This block holds the upper ends of two syringe drives to a front plate. x runs from the centre line, y from the front panel's outer face, z from the block's underside, where the carriages' stop collars end.

- Plate: rear face at y 6.5, M4 threads at x 0 and ±19, and 3 mm dowels standing out 5.5 at x ±10.5, all at z 6. Screws can only be driven from the rear.
- Guide rods: 8 mm, at x ±31.75, y 16 and 48, reaching up to z 8.8. Each pushes sideways with up to 60 N.
- Lead screws: at x ±31.75, y 32, each in two 625 bearings (16 x 5) with a 0.1 shim between them, put in from above. A ring clamps them down with 800 N; thrust is 300 N either way.
- Motor shelf: lies on top at z 12, with M3 screws at x ±13 and ±50, y 32.
- Switches behind begin at y 58.8.

We build 1,000 instruments a year.

Rods and screws must stay parallel, so their seats belong in one piece, bored in few settings. I mill it from 6061-T6, 110 x 51 x 12.

The rod seats are 9 deep from below, with a 6 mm hole through the rest to let air out. The bearing seats are 16 across and 10.1 deep from above, which is the pair with its shim. A 13 mm hole clears the inner rings and leaves a floor 1.9 thick under the outer ones. Clamp and thrust together shear it at 1,100 / (π × 16 × 1.9) = 11.5 MPa, which is low for this alloy.

One dowel enters a 3 mm hole and places the block. The other enters a slot 4 long and 3.02 high, which only stops it turning, so the dowels' spacing cannot jam it. Three M4 screws pass through the full depth from counterbores in the rear. The shelf's M3 threads go right through, clear of those screws.

The model, in build123d:

```python
"""Top block."""

from build123d import *

UP = (0, 0, 1)
DOWN = (0, 0, -1)
RIGHT = (1, 0, 0)
FORE = (0, -1, 0)
AFT = (0, 1, 0)
SIDES = (-1, 1)  # left drive, right drive
STANDING = (Align.CENTER, Align.CENTER, Align.MIN)
CLEAR = {2.2: 2.7, 2.5: 2.9, 3: 3.4, 4: 4.5}
LEAD_IN = 0.4
AXIS_X = 31.75
FILM = 0.5
PLATE_T = 6
PLATE_REAR = FILM + PLATE_T
SCREW_Y, ROD_STEP, ROD_D = 32, 16, 8
ROD_YS = (SCREW_Y - ROD_STEP, SCREW_Y + ROD_STEP)
BLOCK_T = 12
BLOCK_REAR = 57.5
TOP_HALF = 55
BLOCK_SCREW_XS, BLOCK_DOWEL_XS, DOWEL_D = (-19, 0, 19), (-10.5, 10.5), 3
BLOCK_COUNTERBORE = (7.5, 6.5)
ROD_SEAT = 9
BEARING_D = 16
BEARING_W = 5
BEARING_RELIEF = 13
SHIM_T = 0.1  # between the two bearings' outer rings: a nut on the lead screw draws the inner rings together and preloads the balls
TOP_SEAT = 2 * BEARING_W + SHIM_T
SHELF_SCREWS = [(x, SCREW_Y) for x in (-50, -13, 13, 50)]


def drill(points, way, d, depth, lead_in=0):
    with Locations(*[Plane(p, z_dir=way) for p in points]):
        Cylinder(d / 2, depth, align=STANDING, mode=Mode.SUBTRACT)
        if lead_in:
            Cone(d / 2 + lead_in, d / 2, lead_in, align=STANDING, mode=Mode.SUBTRACT)


RODS = [(s * AXIS_X, y) for s in SIDES for y in ROD_YS]
SCREWS = [(s * AXIS_X, SCREW_Y) for s in SIDES]
BLOCK_DOWEL, BLOCK_CORNER, ROD_VENT = 6.5, 3, 6
DOWEL_PILOT, DOWEL_SLOT = (DOWEL_D - 0.2, BLOCK_DOWEL + 1), (DOWEL_D + 1, DOWEL_D + 0.02)  # one dowel places a block in a reamed hole, the other clocks it in a slot
DOWEL_HOLE_AT, DOWEL_SLOT_AT = ((x, PLATE_REAR, BLOCK_T / 2) for x in BLOCK_DOWEL_XS)


def end_block(half):
    """The block's outline, and the holes for the front plate."""
    with BuildPart() as block:
        with BuildSketch():
            with Locations((0, (PLATE_REAR + BLOCK_REAR) / 2)):
                RectangleRounded(2 * half, BLOCK_REAR - PLATE_REAR, BLOCK_CORNER)
        extrude(amount=BLOCK_T)
        screws = [(x, BLOCK_REAR, BLOCK_T / 2) for x in BLOCK_SCREW_XS]
        drill(screws, FORE, CLEAR[4], BLOCK_REAR - PLATE_REAR)
        drill(screws, FORE, *BLOCK_COUNTERBORE)
        with BuildSketch(Plane(DOWEL_SLOT_AT, RIGHT, AFT)):
            SlotOverall(*DOWEL_SLOT)
        extrude(amount=BLOCK_DOWEL, mode=Mode.SUBTRACT)
        chamfer(block.edges(Select.LAST).group_by(Axis.Y)[0], LEAD_IN)
        drill([DOWEL_HOLE_AT], AFT, *DOWEL_PILOT)
        drill([DOWEL_HOLE_AT], AFT, DOWEL_D, BLOCK_DOWEL, LEAD_IN)
    return block.part


with BuildPart() as block:
    add(end_block(TOP_HALF))
    drill([(*p, 0) for p in RODS], UP, ROD_D, ROD_SEAT, LEAD_IN)
    drill([(*p, 0) for p in RODS], UP, ROD_VENT, BLOCK_T)
    drill([(*p, BLOCK_T) for p in SCREWS], DOWN, BEARING_D, TOP_SEAT, LEAD_IN)
    drill([(*p, BLOCK_T) for p in SCREWS], DOWN, BEARING_RELIEF, BLOCK_T)
    drill([(*p, BLOCK_T) for p in SHELF_SCREWS], DOWN, 3, BLOCK_T)

result = block.part
```
